- Passes tilt motion from a gearmotor to a camera on a robot's mast. One sits on the motor's shaft and one on the camera's, 76 mm apart, with an idler midway. Both shafts turn at the same speed.
- Idler: bronze, module 1, 20° pressure angle, 38 teeth, 7 mm wide, the teeth 0.08 mm thinner than nominal.
- Shafts: the motor's 6 mm in diameter and the camera's 6.03 mm, both with two flats 4 mm apart, 7 mm long.
- Torque 2 N m, peak 3 N m, at 30°/s over 135°.
- The case leaves a radius of 25 mm and 8.2 mm along the axis. A cover keeps the gears from coming off.
- Outdoors, in a closed case that may collect condensation.
- 120 a year.

Equal speeds and 38 mm between neighbouring axes settle the teeth: 38 of module 1, like the idler's. The tips then run at a radius of 20 mm, 5 mm clear of the case.

At 3 N m the tooth force is 3 / 0.019 = 158 N. On a 7 mm face that bends the teeth with about 158 / (7 × 1 × 0.38) = 59 MPa, which stainless steel 303 carries unhardened. It resists condensation and runs well against the bronze idler. The blanks are turned and the teeth hobbed.

The bore follows the shaft's two flats, which carry the torque without a key. It is 4.1 mm across the flats and 6.1 mm in diameter, and the gears are fixed on both shafts with retaining compound, which also leaves no play there. A bore 0.03 mm tight across the flats couldn't go on the motor: the flats bear on 2 × 4.5 × 7 = 63 mm², and at the 240 MPa or so where 303 yields, with a friction of 0.15, pressing takes about 2.3 kN. A 25 mm gearhead bears a few hundred newtons at most along its shaft. The compound is put in the bore, not on the shaft, so that the surplus is pushed outward, away from the bearings behind the gears.

The teeth are 0.08 mm thinner than nominal, so that the train can't bind at fixed centres. The idler's are as thin, so each mesh has 0.16 mm of play, and the two together let the camera swing by 0.32 / 19 = 0.017 rad, about 1°. A gear can sit 0.05 mm off centre in its compound, which changes its mesh's play by up to 2 × 0.05 × tan 20° = 0.04 mm either way: the train still can't bind, and the two gears add 0.2° at most to the swing.

The model, in build123d:

```python
"""Spur gear."""

from math import acos, atan2, cos, degrees, dist, pi, radians, sin, tan
from build123d import *

CUT = Mode.SUBTRACT
PRESS = 0.03
HEAD_MOTOR = (25, 56, 10, 19, 6, 4, 15)  # four stages 35, motor 14, encoder and driver 7
SPUR_TEETH = 38
SPUR_W = 7
SPUR_PLAY = 0.08


def polar(r, angle, centre=(0, 0)):
    return centre[0] + r * cos(radians(angle)), centre[1] + r * sin(radians(angle))


def tangents(circles):
    """The outward normal of the straight that leads from each circle (x, y, r) to the next."""
    return [degrees(atan2(b[1] - a[1], b[0] - a[0]) - acos((a[2] - b[2]) / dist(a[:2], b[:2]))) for a, b in zip(circles, circles[1:] + circles[:1])]


def wrap(*circles):
    """A face of straights and arcs round circles (x, y, r), anticlockwise; a negative radius is hollow, 0 a corner."""
    normals, edges = tangents(circles), []
    for k, (x, y, r) in enumerate(circles):
        come, go, (u, v, s) = normals[k - 1], normals[k], circles[(k + 1) % len(circles)]
        turn = (go - come) % 360 if r > 0 else -((come - go) % 360)
        if r:
            edges.append(Edge.make_three_point_arc(*(polar(r, come + turn * f, (x, y)) for f in (0, 0.5, 1))))
        edges.append(Edge.make_line(polar(r, go, (x, y)), polar(s, go, (u, v))))
    return Face(Wire(edges))


def outline(*corners):
    """A face through corners (x, y) or (x, y, fillet radius), anticlockwise."""
    circles = []
    for k, corner in enumerate(corners):
        here, r = Vector(corner[:2]), corner[2] if len(corner) > 2 else 0
        back, on = ((Vector(c[:2]) - here).normalized() for c in (corners[k - 1], corners[(k + 1) % len(corners)]))
        centre = here + (back + on).normalized() * (r / sin(radians(back.get_angle(on)) / 2)) if r else here
        circles.append((centre.X, centre.Y, r if on.cross(back).Z > 0 else -r))
    return wrap(*circles)


def rect(x0, x1, y0, y1, r=0):
    return outline((x0, y0, r), (x1, y0, r), (x1, y1, r), (x0, y1, r))


def centred(centre, width, height, r=0):
    return rect(centre[0] - width / 2, centre[0] + width / 2, centre[1] - height / 2, centre[1] + height / 2, r)


def disc(centre, d):
    return Pos(centre) * Face(Wire.make_circle(d / 2))


def pad(sketch, start, end, plane=Plane.XY, mode=Mode.ADD):
    """Extrudes a sketch between two offsets of a plane."""
    extrude(plane.offset(min(start, end)) * sketch, amount=abs(end - start), dir=plane.z_dir, mode=mode)


def pocket(sketch, start, end, plane=Plane.XY):
    pad(sketch, start, end, plane, CUT)


def gear_outline(module, teeth, play):
    """Involute teeth of 20 degrees, the first on +X."""
    r, pressure = module * teeth / 2, radians(20)
    base, root, tip = r * cos(pressure), r - 1.25 * module, r + module
    involute = lambda a: tan(a) - a
    half = lambda q: degrees((pi * module / 2 - play) / (2 * r) + involute(pressure) - involute(acos(min(base / q, 1))))
    radii, edges = [root + (tip - root) * k / 5 for k in range(6)], []
    for k in range(teeth):
        a, step = 360 * k / teeth, 360 / teeth
        edges += [Edge.make_spline([Vector(polar(q, a - half(q))) for q in radii]),
                  Edge.make_three_point_arc(*(polar(tip, a + s * half(tip)) for s in (-1, 0, 1))),
                  Edge.make_spline([Vector(polar(q, a + half(q))) for q in radii[::-1]]),
                  Edge.make_three_point_arc(polar(root, a + half(root)), polar(root, a + step / 2), polar(root, a + step - half(root)))]
    return Face(Wire(edges))


def gear_bore(motor, bonded=False):
    """Two flats for a gearmotor's shaft: tight, or with room for retaining compound."""
    d, flats = motor[4:6]
    return (disc((0, 0), d + 0.1 * bonded) & centred((0, 0), flats + (0.1 if bonded else -PRESS), 10)).face()


with BuildPart() as gear:
    pad(gear_outline(1, SPUR_TEETH, SPUR_PLAY), 0, SPUR_W)
    pocket(gear_bore(HEAD_MOTOR, bonded=True), 0, SPUR_W)  # pressing a tight bore on would overload the gearhead

result = gear.part
```
